Under the motor of a bench shaker, a second balance weight cancels the rocking that the weight above the motor leaves: 830 g mm within 3% on the -y side of the shaft, its centre of mass about 5 mm below the motor's end. The 8 mm shaft stands out 9 mm there and has a flat on its +y side, 3.5 mm from the axis. The case floor lies 11 mm below the motor, nothing else comes within 40 mm of the axis, and it turns at up to 1,500 rpm; 2,000 are made a year.

There are 11 mm of height, and the piece needs clearance on both faces. An 8 mm steel plate leaves 1 mm to the motor and 2 mm to the floor.

The outline is a half disc of 27.5 mm radius joined to a round hub of 10 mm radius: 2/3 × (27.5³ − 10³) × 8 × 0.00785 = 829 g mm. It is laser cut, so the outline is the same in every piece, and the plate's thickness must keep within 3%. The inner corners where disc and hub meet are rounded by 2 mm.

The bore is reamed to 8 mm to run true on the shaft. An M4 set screw enters the hub from the +y side with 6 mm of thread and bears on the flat, which also sets the weight's angle. At full speed the pull is 0.00083 × 157² = 20 N, and it presses the screw's tip on the flat. The steel is blackened.

The model, in OpenSCAD:

```openscad
// Lower weight.

$fn = 192;

SHAFT_D = 8;
WEIGHT_T = 8;
LOW_R = 27.5;
LOW_HUB = 10;
FILLET_R = 2;
eps = 0.01;

// A plain hole from the place, h upward.
module bore(d, h) {
    translate([0, 0, -eps])
        cylinder(d = d, h = h + 2 * eps);
}

// The fillet between the hub and the straight edge, on the +x side.
module hub_fillet() {
    x = sqrt(pow(LOW_HUB + FILLET_R, 2) - pow(FILLET_R, 2));
    difference() {
        polygon([[0, -1], [x, -1], [x, FILLET_R], [0, 0]]);
        translate([x, FILLET_R])
            circle(FILLET_R);
    }
}

module lower_weight_outline() {
    intersection() {
        circle(LOW_R);
        translate([-LOW_R - 1, -LOW_R - 1])
            square([2 * LOW_R + 2, LOW_R + 1]);
    }
    circle(LOW_HUB);
    hub_fillet();
    mirror([1, 0])
        hub_fillet();
}

difference() {
    linear_extrude(WEIGHT_T)
        lower_weight_outline();
    bore(SHAFT_D, WEIGHT_T);
    translate([0, 0, WEIGHT_T / 2])
        rotate([-90, 0, 0])
            bore(4, LOW_HUB);
}
```
